The operator sets planting depth with a long lever that comes up through a slot in the plastic console. Friction at its pivot holds it, so nothing has to lock. What is missing is a scale beside the slot with eleven positions, readable with muddy gloves on and after years of sun and wiping.

Datum is the rear of two M3 screws in the console's top. The front screw is 166 mm forward and 10 mm to the right. The slot's edge runs from 8 mm left of the rear screw to level with it at the front screw. The lever's near face stays 21 mm left of the datum, its grip 12.5 mm, and both travel from 17 to 151 mm forward. Keep clear of a raised pod that begins 30 mm to the right. Behind the pod, as far as 80 mm forward, the console's flat top ends only 6 to 7.5 mm to the right, in an edge rounded to 10 mm.

300 a year.

A printed scale would wear off, so the marks are cut into the part itself. It is a flat strip of 1.5 mm DC01, laser cut and painted, and the notches cost nothing beyond a little more cutting path.

Eleven notches stand at a 12 mm pitch, centred from 27.5 to 147.5 mm forward of the rear screw, so they nearly cover the lever's travel. Each is 5 mm deep and narrows from 9 to 5 mm, large enough to see and to feel with a glove.

The notched edge runs straight, 11 mm left of the datum. Between notches it hides the slot's slanting edge, and it stays 10 mm from the lever and 1.5 mm from its grip.

The strip is 184 mm long and widens from 17 to 29 mm to take in the offset front screw. Its right edge keeps 12 mm away from the pod. As far as 80 mm forward it runs 6 mm right of the datum, and it slants from there to 18 mm at the front end. One straight slant from 8 to 18 mm would overhang the console's flat top by 2 to 5 mm over the rear half, and the gap of up to 1.5 mm beneath it could catch a glove or a cloth. Two 3.2 mm holes take the screws, and the corners are rounded to 3 mm.

The model, in build123d:

```python
"""Depth gate. Its eleven notches are the scale of planting depths; friction holds the lever.
x right, y forward, z up from the console's top; the datum, the rear screw, stands at (-346, 70)."""

from math import radians, sin, tan
from build123d import *

O = (0, 0)
GATE_T = 1.5
DEPTH_SCREWS = [(-346, 70), (-336, 236)]


def route(points, radii, closed=False):
    """Straights through the points, with an arc of the given radius at each corner."""
    points, corners = [Vector(p) for p in points], []
    for k, (p, r) in enumerate(zip(points, radii)):
        if not r or not closed and k in (0, len(points) - 1):
            corners.append((p, None, p))
            continue
        back, ahead = (points[k - 1] - p).normalized(), (points[(k + 1) % len(points)] - p).normalized()
        half = radians(back.get_angle(ahead)) / 2
        corners.append((p + back * r / tan(half), p + (back + ahead).normalized() * (r / sin(half) - r), p + ahead * r / tan(half)))
    edges = []
    for k, (start, middle, end) in enumerate(corners):
        following = corners[(k + 1) % len(corners)][0]
        if middle is not None:
            edges.append(Edge.make_three_point_arc(start, middle, end))
        if (closed or k < len(corners) - 1) and (following - end).length > 1e-4:
            edges.append(Edge.make_line(end, following))
    return Wire(edges)


def shape(*corners, r=0):
    """A polygon, anticlockwise, with rounded corners (x, y) or (x, y, its own radius)."""
    return Face(route([c[:2] for c in corners], [c[2] if len(c) > 2 else r for c in corners], closed=True))


def disc(d, p=O):
    return Face(Wire.make_circle(d / 2, Plane((*p, 0))))


def pierced(face, *openings):
    """The face less round holes (x, y, d) and windows."""
    return face.cut(*(o if isinstance(o, Face) else disc(o[2], o[:2]) for o in openings)).faces()[0] if openings else face


def pad(face, z0, z1, mode=Mode.ADD, taper=0):
    """Extrudes a sketch between two heights, in the part being built."""
    extrude(Pos(Z=z0) * face, z1 - z0, dir=(0, 0, 1), mode=mode, taper=taper)


def plate(t, face, *openings):
    with BuildPart() as piece:
        pad(pierced(face, *openings), 0, t)
    return piece.part


notches = [corner for k in range(11) for corner in ((-357, 222 - 12 * k), (-352, 220 - 12 * k), (-352, 215 - 12 * k), (-357, 213 - 12 * k))]

# The right edge stays on the console's flat top, and slants out only ahead of y = 150
result = plate(GATE_T, shape((-357, 60, 3), (-340, 60, 3), (-340, 150, 3), (-328, 244, 3), (-357, 244, 3), *notches), *[(*p, 3.2) for p in DEPTH_SCREWS])
```
